- Job: keep a motor's loose leads from touching the spindle that turns inside them at 51,000 rpm.
- Datum: top face of the motor's iron, bore 28.8 mm.
- Around it: end turns of the winding, 32 mm bore, standing 9 mm high. Leads leave their top at 21 mm radius and loop upward.
- Inside it: a 22 mm shaft. The motor's 28 mm cage is lowered through from above and ends 5 mm over the datum.
- Above it: a bearing housing, whose lowest edge is 33 mm over the datum.
- Surroundings: fore-vacuum, oil mist, a warm motor and the winding's alternating field at 860 Hz.
- Load: only the push of the leads.

A plain tube does the whole job. It is turned from G10 laminate because a metal tube beside the end turns would carry eddy currents, and could short a chafed lead.

The 31.8 mm outside slips into the 32 mm winding, which centres it, and adhesive holds it there. The 30 mm bore gives the cage 1 mm all round on its way down, and the same while it runs. That leaves a 0.9 mm wall, enough for leads that only lean on it.

At 32 mm long it stands on the iron and rises 23 mm above the end turns, which fences off the loops. It ends 1 mm below the bearing housing's lowest edge, so the housing seats freely.

The model, in build123d:

```python
"""Lead guard."""

from build123d import *

LOOSE = 0.2
COIL_BORE = 32
GUARD_D, GUARD_BORE, GUARD_H = COIL_BORE - LOOSE, 30, 32  # keeps the leads off the spindle
CUT = Mode.SUBTRACT


def disc(d, low, high, mode=Mode.ADD):
    with Locations((0, 0, (low + high) / 2)):
        Cylinder(d / 2, high - low, mode=mode)


bore = GUARD_BORE
outer = GUARD_D
length = GUARD_H
edge = 0

with BuildPart() as piece:
    disc(outer, 0, length)
    disc(bore, 0, length, CUT)
    if edge:
        chamfer(piece.edges().filter_by(GeomType.CIRCLE), edge)

result = piece.part
```
